Needed 8,000 times a year: the last sheet of a 20 mm stator stack for a 1.8 degree stepper, which must end the stack flat and whose outline the other sheets share. About the motor's axis, a 50-tooth rotor of 21.88 mm turns inside it with a 0.06 mm gap; end caps grip its corners at 50.01 mm diameter within a 42 mm square; M3 screws pass on a 31 mm square; and the sheet below raises eight pegs, 2 mm wide and 0.25 mm high, at (±12.2, ±18.6) and (±18.6, ±12.2) mm. Eight coils, each of 46 turns, need a window 4 mm long along the pole and 2 mm wide beside it, plus 1.1 mm of insulation, and their wire has to enter from the bore.

Eight poles stand 45 degrees apart, which is 6.25 rotor teeth of 7.2 degrees. Each pole is therefore a quarter tooth out of step with the next, and that gives the 1.8 degree step. Six teeth of 0.55 mm fit on each pole and leave a 1.15 mm mouth for the wire.

The slot runs from 12.4 to 18.7 mm from the axis. Those 6.3 mm hold the 4 mm window and its insulation on both sides. The poles are 4.5 mm wide. The yoke is 21 − 18.7 = 2.3 mm at the flats, enough for the half of a pole's flux that turns each way.

Eight 2 mm holes take the pegs of the sheet below. Pegs on this sheet would stand out of the stack's end. The 0.5 mm M400-50A sheet is stamped in a progressive die. The 22 mm bore is honed and the corners are ground only once the stack is together.

CAD program (CadQuery, mm):

```python
"""Stator end lamination."""

from math import cos, hypot, pi, radians, sin, tan
import cadquery as cq

FRAME = 42
CORNER_D = 54
BOLT_SQUARE = 31
STACK_GRIP = 0.01  # the caps' lips spring over the stack's corners and leave no play
M3_CLEAR = 3.4
STACK_CORNER_D = 50
SHEET = 0.5
POLES, POLE_TEETH, ROTOR_TEETH = 8, 6, 50
STATOR_BORE = 22
TOOTH_W = 0.55
TOOTH_H = 0.6
POLE_W, SHOE_BACK, YOKE, SLOT_MOUTH, SLOT_R = 4.5, 12.4, 18.7, 1.15, 0.3  # shoe and yoke from the axis
PEG_D, PEG_H, STATOR_PEG = 2, 0.25, (12.2, 18.6)  # half-sheared interlocks
CORNERS_D = STACK_CORNER_D + STACK_GRIP
TOOTH_PITCH = 360 / ROTOR_TEETH


def polar(radius, angle):
    return radius * cos(radians(angle)), radius * sin(radians(angle))


def turned(point, angle):
    x, y = point
    c, s = polar(1, angle)
    return x * c - y * s, x * s + y * c


def frame_sheet(corner_d=CORNER_D, inset=0):
    """The 42 mm square with its corners turned off."""
    square = cq.Workplane("XY").rect(FRAME - 2 * inset, FRAME - 2 * inset).extrude(SHEET)
    return square.intersect(cq.Workplane("XY").circle(corner_d / 2 - inset).extrude(SHEET))


def round_the_poles(half):
    """A closed outline round one slot from the corners of its half beside the pole on +x; the last lies on the slot's middle."""
    return half + [turned((x, -y), 360 / POLES) for x, y in reversed(half[:-1])]


def slot_half(off, reach):
    """Shoe, pole and yoke of half a slot, off from the iron; the shoe's back begins reach from the pole's middle."""
    side = POLE_W / 2 + off
    return [(SHOE_BACK + off, reach), (SHOE_BACK + off, side), (YOKE - off, side), (YOKE - off, (YOKE - off) * tan(pi / POLES))]


def stator_slot():
    """Corners of one winding slot, with its mouth running into the bore."""
    mouth = lambda x: (x, x * tan(pi / POLES) - SLOT_MOUTH / 2 / cos(pi / POLES))
    return round_the_poles([mouth(STATOR_BORE / 2 - 1.5), *slot_half(0, mouth(SHOE_BACK)[1])])


def tooth_gaps(radius, depth, angles):
    """The corners of the gap between two teeth at each angle; depth counts outward from radius."""
    half = (2 * pi * radius / ROTOR_TEETH - TOOTH_W) / 2
    face = (radius ** 2 - half ** 2) ** 0.5
    gap = [(face, -half), (radius + depth, -0.75 * half), (radius + depth, 0.75 * half), (face, half)]
    return [[turned(corner, angle) for corner in gap] for angle in angles]


def stator_gaps():
    angles = [pole * 360 / POLES + (k - (POLE_TEETH - 2) / 2) * TOOTH_PITCH for pole in range(POLES) for k in range(POLE_TEETH - 1)]
    return tooth_gaps(STATOR_BORE / 2, TOOTH_H, angles)


def toothed_circle(radius, gaps):
    outline = cq.Workplane("XY").moveTo(*gaps[0][0])
    for gap, following in zip(gaps, gaps[1:] + gaps[:1]):
        for corner in gap[1:]:
            outline = outline.lineTo(*corner)
        tip = (cq.Vector(*gap[-1]) + cq.Vector(*following[0])).normalized() * radius
        outline = outline.threePointArc((tip.x, tip.y), following[0])
    return outline.close()


def stator_pegs():
    x, y = STATOR_PEG
    return [turned(peg, turn) for turn in range(0, 360, 90) for peg in ((x, y), (y, x))]


def stator_sheet():
    slot = (
        cq.Workplane("XY")
        .polyline(stator_slot())
        .close()
        .extrude(SHEET)
        .edges("|Z")
        .filter(lambda e: hypot(e.Center().x, e.Center().y) > YOKE)
        .fillet(SLOT_R)
    )
    sheet = frame_sheet(CORNERS_D).cut(toothed_circle(STATOR_BORE / 2, stator_gaps()).extrude(SHEET))
    for pole in range(POLES):
        sheet = sheet.cut(slot.rotate((0, 0, 0), (0, 0, 1), pole * 360 / POLES))
    return (
        sheet.faces(">Z")
        .workplane(origin=(0, 0, 0))
        .rarray(BOLT_SQUARE, BOLT_SQUARE, 2, 2)
        .hole(M3_CLEAR)
    )


sheet = stator_sheet()
pegs = stator_pegs()
last = True

if last:
    sheet = sheet.faces(">Z").workplane(origin=(0, 0, 0)).pushPoints(pegs).hole(PEG_D)
else:
    peg_circles = cq.Workplane("XY").pushPoints(pegs).circle(PEG_D / 2)
    sheet = sheet.union(peg_circles.extrude(SHEET + PEG_H))
    sheet = sheet.cut(cq.Workplane("XY").pushPoints(pegs).circle(PEG_D / 2).extrude(PEG_H))

result = sheet
```
